Inside the tilting joint of a lamp shade, a coil spring must press on a steel ball without scoring it. This part goes between them, and 4,000 are needed a year. From the ball's centre: the ball is 10 mm across, cut flat 4.5 in front, with a 2.1 mm slot across that flat, and it tilts 25° under the part. A fixed 2 mm pin crosses at the centre. The joint's bore is 10.2 mm. The spring is 8.5 outside and 5.1 inside, 11 long when fitted, with its far end at 16.6; it presses with 180 N and has to stay central. The joint runs dry.

A plastic cup slides dry on steel and spares the plating, and a small two-plate mould makes it with no further work, so it is injection moulded in PA6.

The disc is 9.8 across, 0.2 clear of the bore all round, and 3 thick, from 2.6 to 5.6 mm in front of the ball's centre. That leaves the spring its 11 mm and keeps the rim 1.6 off the pin. The cup has the ball's own 5 mm radius and is shallower than a half ball, so it leaves the mould without undercut. Beside the ball's flat and slot about 34 mm² still bears: 180 / 34 = 5.3 MPa.

A boss on the back, tapering from 4.8 to 4.2, centres the spring. It is cored 2.2 from the cup side to keep the wall even, with 1.2 left at the tip. The gate sits on that tip, inside the spring, where its stub touches nothing.

The model, in CadQuery:

```python
"""Ball seat."""

import cadquery as cq

BALL_D = 10
SEAT_Z, SEAT_H, SEAT_D, SEAT_HOLE = 2.6, 3, 9.8, 2.2
BOSS_D, BOSS_TIP, BOSS_H, BOSS_T = 4.8, 4.2, 2.2, 1.2  # a cored boss centres the spring, and carries the gate in its free middle
SPRING_Z = SEAT_Z + SEAT_H

seat = (
    cq.Workplane("XZ")
    .polyline([
        (0, SEAT_Z),
        (SEAT_D / 2, SEAT_Z),
        (SEAT_D / 2, SPRING_Z),
        (BOSS_D / 2, SPRING_Z),
        (BOSS_TIP / 2, SPRING_Z + BOSS_H),
        (0, SPRING_Z + BOSS_H),
    ])
    .close()
    .revolve(360, (0, 0, 0), (0, 1, 0))
)
ball = cq.Workplane("XY").sphere(BALL_D / 2)
core = cq.Workplane("XY").circle(SEAT_HOLE / 2).extrude(SPRING_Z + BOSS_H - BOSS_T)

result = seat.cut(ball).cut(core)
```
